- Pivot of a folding drone arm. It also keeps steady friction on the joint, so the arm stays where it is let go.
- Datum: middle of the arm's lug; z along the pin.
- Lug: two flanged bronze bushes, 10 mm bore, each 12 mm long with its flange, with outer faces at z = ±17.
- Upper ear: 13 mm bore, z = 17.3 to 31. Lower ear: 10 mm bore, z = −17 to −31.
- Below the lower ear lie a disc spring, 10.2 mm bore and 1.6 mm high when pressed, and an M8 lock nut 9.2 mm high.
- The lug must be pressed on the lower ear alone, with 3 kN.
- Cross load: 7.6 kN at most, with the arm latched open and its rotor at full thrust.
- Folded by hand several times a day, in spray and dust.
- 1,200 a year.

The two ears must not be squeezed together, so the pin carries a 13 mm shoulder that passes through the upper ear and stops on the bush at z = 17. The nut and spring then draw shoulder, lug and lower ear into one stack. The head stays 0.5 mm clear of the upper ear.

The 10 mm shank is in double shear: 3.8 kN on 78 mm² is 49 MPa. Bending counts for far more: from the middle of an ear to the middle of its bush is 13 mm, so 3.8 kN bends the shank with 49 N m, which is 500 MPa. The smallest section is the 6 mm relief behind the M8 thread, where 3 kN gives 106 MPa. Annealed stainless 420 yields at about 345 MPa, and the shank would stay bent. So the pin must be hardened and tempered to about 48 HRC after turning: it then yields above 1,000 MPa, and wears well against bronze.

It is turned from 17 mm hexagon bar, so the head needs no milling. The shank ends 0.6 mm below the lower ear, short of the nut, which therefore bears on the spring alone. The threaded end is 12 mm long, so it passes right through the lock nut.

CAD program (OpenSCAD, mm):

```openscad
// Hinge pin.

$fn = 96;

PITCH = 1.25; // M8
LEAD_IN = 0.5;
PLAY = 0.04;
HINGE_W = 62;
PIN_D = 10;
LUG_W = 32;
BUSH_FLANGE = 1;
PIN_HEAD = [17, 5];
PIN_SHOULDER = 13;
PIN_THREAD = [8, 12];

// The (r, z) profile of a thread that hangs from the shoulder at z, with its relief.
function threaded_end(d, length, z) =
    let (relief = d / 2 - 0.8 * PITCH, tip = z - length)
    [[relief, z], [relief, z - 2], [d / 2, z - 2], [d / 2, tip + 0.8], [d / 2 - 0.8, tip], [0, tip]];

PIN_TOP = HINGE_W / 2 + 0.5;
PIN_NECK = LUG_W / 2 + BUSH_FLANGE;
PIN_END = -HINGE_W / 2 - 0.6;
HINGE_PIN = concat(
    [
        [0, PIN_TOP],
        [(PIN_SHOULDER - PLAY) / 2, PIN_TOP],
        [(PIN_SHOULDER - PLAY) / 2, PIN_NECK],
        [(PIN_D - PLAY) / 2, PIN_NECK],
        [(PIN_D - PLAY) / 2, PIN_END + LEAD_IN],
        [PIN_D / 2 - LEAD_IN, PIN_END]
    ],
    threaded_end(PIN_THREAD[0], PIN_THREAD[1], PIN_END)
);

module hexagon(across, height) {
    cylinder(h = height, d = across / cos(30), $fn = 6);
}

union() {
    rotate_extrude()
        polygon(HINGE_PIN);
    translate([0, 0, PIN_TOP])
        hexagon(PIN_HEAD[0], PIN_HEAD[1]);
}
```
